- Four breaker toggles, side by side at 17.8 mm, must move as one; this part joins them and is what the finger pushes, with about 25 N.
- Datum: the toggles' common axis. Each toggle ends in a flat stem, 10 wide and 3.4 thick, whose tip is 14.2 from the axis.
- On one flat side each stem has a barb: 4 wide, 0.35 proud, its catching face 1.9 below the tip.
- Round the axis the toggles are drums of 8.5 radius.
- The breaker's front is a flat face 5.3 from the axis. The stems swing from 38.5 degrees on one side of square to 43.5 on the other, and nothing may scrape.
- The breaker is 71.2 wide, with neighbours on both sides.
- Indoors, flame retardant. 9,000 a year.

The stems already carry barbs, so the bar snaps on without screws. It is a moulded channel, 67 x 6 x 5 mm, with four sockets of 10.3 x 3.4 mm, 3.7 deep. A window in one long wall catches each barb with 0.1 mm to spare. While a barb passes, that 1.3 mm wall has to spring out by 0.35 mm, which is why the nylon has no glass in it.

The open side stands 10.5 mm from the axis, 2 mm clear of the drums. At 43.5 degrees the lower corner comes closest to the breaker's face: 10.5 cos 43.5 - 3 sin 43.5 = 5.55 mm, so 0.25 mm is left. That settles the width of 6.

Three more pockets between the sockets keep the walls thin and even. The outer edges are rounded by 1 mm for the finger. The mould parts at the open side, and one slide forms all four windows.

The part in OpenSCAD (millimetres):

```openscad
// Tie bar. The barbs of the four stems snap into windows in its lower wall; its open side lies on z = 0.

$fn = 96;

POLES = 4;
PITCH = 17.8;
TOGGLE_W = 10;
TOGGLE_ARM = 13;
TIE_BAR = [67, 6, 5];
CASE_RIB = 1.2;
TOGGLE_STEM = [3.4, 14.2];
STEM_BARB = [4, 0.35, 1.9];
DRAFT = 0.5;
PLAY = 0.3;

BAR_R = 1.2;
TOP_R = 1;
POCKET_R = 0.5;
eps = 0.01;

deep = TOGGLE_STEM[1] - TOGGLE_ARM + TIE_BAR[2] / 2;

// Hulls a child set in each corner of a rectangle, r in from its sides.
module corner_hull(size, r) {
    hull()
        for (x = [-1, 1], y = [-1, 1])
            translate([x * (size[0] / 2 - r), y * (size[1] / 2 - r), 0])
                children();
}

// Sets children in a centred row along x.
module row(count) {
    for (i = [0 : count - 1])
        translate([(i - (count - 1) / 2) * PITCH, 0, 0])
            children();
}

// The bar's drafted corner, with its top edge rounded.
module bar_corner() {
    arc_z = TIE_BAR[2] - TOP_R;
    arc_x = BAR_R - arc_z * tan(DRAFT) - TOP_R / cos(DRAFT);
    steps = $fn / 4;
    rotate_extrude()
        polygon(concat(
            [[0, 0], [BAR_R, 0]],
            [for (i = [0 : steps])
                let (a = DRAFT + (90 - DRAFT) * i / steps)
                [arc_x + TOP_R * cos(a), arc_z + TOP_R * sin(a)]],
            [[0, TIE_BAR[2]]]
        ));
}

module stem_pocket() {
    width = TOGGLE_W + PLAY;
    translate([-width / 2, -TOGGLE_STEM[0] / 2, -eps])
        cube([width, TOGGLE_STEM[0], deep + eps]);
}

module barb_window() {
    width = STEM_BARB[0] + 2 * PLAY;
    height = STEM_BARB[2] + 0.1;
    translate([-width / 2, -TIE_BAR[1], deep - height])
        cube([width, TIE_BAR[1], height]);
}

module rib_pocket() {
    corner_hull([PITCH - TOGGLE_W - 2 * CASE_RIB, TOGGLE_STEM[0]], POCKET_R)
        translate([0, 0, -eps])
            cylinder(
                h = deep + eps,
                r1 = POCKET_R + eps * tan(DRAFT),
                r2 = POCKET_R - deep * tan(DRAFT)
            );
}

difference() {
    corner_hull(TIE_BAR, BAR_R) bar_corner();
    row(POLES) {
        stem_pocket();
        barb_window();
    }
    row(POLES - 1) rib_pocket();
}
```
